- Body tube of an electric cylinder. Datum: lower end face and axis; rear is +y.
- Ends: bearing block below, flange 532 mm above. Each has a 79.9 mm spigot, 6 mm long, and M10 screws on a 72 mm square reaching up to 22 mm in.
- Piston on plastic guide strips, for an 80 H8 bore.
- Anti-turn key, 12.7 x 7.94 x 500 mm, along the rear wall, inner face 33.1 mm off axis; M5 threads at heights 23, 179, 335 and 491 mm. It holds about 50 N m at peak.
- Two magnetic switches, neck 5.1 mm, body 6.3 mm, 4.6 mm deep overall, adjustable along the rear and removable.
- Rear openings: M6 grease access at 38 and 388 mm, M8 breather centred below 12 mm. Two plug clips, M5, at ±19 mm and height 321 mm.
- Front-mounted, it is pulled with up to 20 kN.
- Tie rods and their sleeves leave 47 mm each side of the axis. 300 yearly.

Nearly every feature runs the full length, so an extrusion die does the work: 160 m of 6063 profile a year. It is sawn, milled, honed to 80 H8 and anodised.

The section is 93 mm square. Corner channels of 8.5 mm are ready to tap M10, 25 mm deep, with no drilling.

The key's groove is 13 mm wide, with its floor 41 mm off axis. Its sides hold the key straight and take the torque, so the M5 screws only hold it down. They are countersunk from outside, through 5.5 mm of wall.

Switch slots sit 27 mm either side of each face's centre, where the round bore leaves more metal: about 8 mm at the thinnest under a slot. At the centre the whole wall is 6.5 mm or less. Two milled windows, 34 x 7 mm, let a switch lift out without dismantling an end.

Chamfers of 1 mm at both ends of the bore lead the piston's strips in.

The model, in FreeCAD:

```python
"""Barrel."""

import FreeCAD as App
import Part
from FreeCAD import Vector

STROKE = 350
OVERRUN = 10  # from each end of the stroke to its stop ring
CLEAR = {4: 4.5, 5: 5.5, 6: 6.6, 8: 9, 10: 11}  # clearance holes, ISO 273
PITCH = {4: 0.7, 5: 0.8, 6: 1, 8: 1.25, 10: 1.5}  # coarse threads, ISO 261
SUNK_HEAD = {4: (8.96, 2.5), 5: (11.2, 3), 8: (17.92, 5)}  # head and key, ISO 10642
CASE_H = 77
BODY, BODY_SCREW = 93, 72  # ISO 15552 size 80
BODY_R = (BODY - BODY_SCREW) / 2
BLOCK_H = 42
RETAINER_T = 6
STOP_L = 16
BORE, BORE_LEAD = 80, 1  # honed to H8
BARREL_L = 532
BARREL_CORE, BARREL_TAP = 8.5, 25  # extruded screw channels, tapped M10
SLOT_X, SLOT_MOUTH, SLOT_LIP = 27, 5.3, 1.4  # T-slots for cylinder switches
SLOT_W, SLOT_DEEP, SLOT_R = 6.5, 4.8, 0.4
KEY_L = 500
KEY_SEAT_W, KEY_BACK = 13, BORE / 2 + 1  # it lies in an extruded groove, which sets it straight and takes the screw's torque
KEY_UP = 7
KEY_SCREWS = 4
KEY_PITCH = 156
BREATHER_X, BREATHER_UP = 15, 10.5  # below the piston's travel
WINDOW_W, WINDOW_L, WINDOW_DEEP, WINDOW_FROM_CLIP = 7, 34, 2, 110  # where a switch lifts out of its slot
NUT_FLANGE_T = 12
CLIP_SCREW_X, CLIP_TAP, CLIP_Z = 19, 9, 440
Z_BARREL = CASE_H + BLOCK_H
Z_RETAINER_TOP = Z_BARREL + RETAINER_T
Z_NUT = Z_RETAINER_TOP + STOP_L + OVERRUN  # underside of the nut, retracted
Z_FILLERS = [Z_NUT + NUT_FLANGE_T / 2 + z for z in (0, STROKE)]  # a needle nozzle reaches the nut's nipple at either end of the stroke, an elbowed one beside the motor
Z_WINDOWS = (CLIP_Z - WINDOW_FROM_CLIP, CLIP_Z + WINDOW_FROM_CLIP)
ORIGIN, UP = Vector(0, 0, 0), Vector(0, 0, 1)
INWARD = Vector(0, -1, 0)  # from the rear face into the barrel


def corners(x, y):
    return [(-x, -y), (x, -y), (x, y), (-x, y)]


BODY_HOLES = corners(BODY_SCREW / 2, BODY_SCREW / 2)
KEY_HOLES = [KEY_L / 2 + (k - (KEY_SCREWS - 1) / 2) * KEY_PITCH for k in range(KEY_SCREWS)]


def rounded_bar(x, y, r):
    """A bar as long as the barrel, centred on the z axis, with its long edges rounded."""
    bar = Part.makeBox(x, y, BARREL_L, Vector(-x / 2, -y / 2, 0))
    return bar.makeFillet(r, [e for e in bar.Edges if e.Length > max(x, y) + 1])


def bored(d, depth, at):
    """A plain hole into the rear face."""
    return Part.makeCylinder(d / 2, depth, at, INWARD)


def drilled(d, depth, at):
    """A blind hole into the rear face, ending in the drill's point."""
    return [bored(d, depth, at), Part.makeCone(d / 2, 0, 0.3 * d, at + INWARD * depth, INWARD)]


def tapped(d, depth, at):
    """A blind thread into the rear face: the tap stops 2 pitches short of the drill."""
    return [bored(d, depth - 2 * PITCH[d], at)] + drilled(round(d - PITCH[d] + 0.01, 1), depth, at)


def window(x, z):
    """A round-ended opening in the rear face."""
    y, r, s = BODY / 2, WINDOW_W / 2, (WINDOW_L - WINDOW_W) / 2
    a, b = Vector(x - r, y, z - s), Vector(x + r, y, z - s)
    c, d = Vector(x + r, y, z + s), Vector(x - r, y, z + s)
    outline = Part.Wire([
        Part.Arc(a, Vector(x, y, z - s - r), b).toShape(),
        Part.LineSegment(b, c).toShape(),
        Part.Arc(c, Vector(x, y, z + s + r), d).toShape(),
        Part.LineSegment(d, a).toShape(),
    ])
    return Part.Face(outline).extrude(INWARD * WINDOW_DEEP)


def barrel_profile():
    # the bore's seam lies in the key's groove
    cuts = [
        Part.makeCylinder(BORE / 2, BARREL_L).rotated(ORIGIN, UP, 90),
        rounded_bar(KEY_SEAT_W, KEY_BACK, SLOT_R).translated(Vector(0, KEY_BACK / 2, 0)),
    ]
    for x, y in BODY_HOLES:
        cuts.append(Part.makeCylinder(BARREL_CORE / 2, BARREL_L, Vector(x, y, 0)))
    mouth = Part.makeBox(SLOT_MOUTH, SLOT_DEEP, BARREL_L, Vector(-SLOT_MOUTH / 2, -SLOT_DEEP / 2, 0))
    room = rounded_bar(SLOT_W, SLOT_DEEP - SLOT_LIP, SLOT_R).translated(Vector(0, -(SLOT_LIP + SLOT_DEEP) / 2, 0))
    for angle in (0, 90, 180, 270):
        for x in (-SLOT_X, SLOT_X):
            for tool in (mouth, room):
                cuts.append(tool.translated(Vector(x, BODY / 2, 0)).rotated(ORIGIN, UP, angle))
    profile = rounded_bar(BODY, BODY, BODY_R)
    for tool in cuts:
        profile = profile.cut(tool)
    return profile


barrel = barrel_profile()

# lead-ins of the bore, left open within the key's groove
r = BORE / 2
cuts = [
    Part.makeCone(r + BORE_LEAD, r, BORE_LEAD, ORIGIN, UP, 350).rotated(ORIGIN, UP, 95),
    Part.makeCone(r, r + BORE_LEAD, BORE_LEAD, Vector(0, 0, BARREL_L - BORE_LEAD), UP, 350).rotated(ORIGIN, UP, 95),
]

for x, y in BODY_HOLES:
    for z in (0, BARREL_L - BARREL_TAP):
        cuts.append(Part.makeCylinder(10 / 2, BARREL_TAP, Vector(x, y, z)))

# countersunk key screws
for z in KEY_HOLES:
    at = Vector(0, BODY / 2, KEY_UP + z)
    head_r = SUNK_HEAD[5][0] / 2
    cuts.append(bored(CLEAR[5], BODY / 4, at))
    cuts.append(Part.makeCone(head_r, 0, head_r, at, INWARD))

for x in (-CLIP_SCREW_X, CLIP_SCREW_X):
    cuts += tapped(5, CLIP_TAP, Vector(x, BODY / 2, CLIP_Z - Z_BARREL))

for z in Z_FILLERS:
    cuts.append(bored(6, BODY / 4, Vector(0, BODY / 2, z - Z_BARREL)))

for x, z in zip((-SLOT_X, SLOT_X), Z_WINDOWS):
    cuts.append(window(x, z - Z_BARREL))

cuts.append(bored(8, BODY / 4, Vector(BREATHER_X, BODY / 2, BREATHER_UP)))

for tool in cuts:
    barrel = barrel.cut(tool)

result = barrel.removeSplitter()
Part.show(result)
```
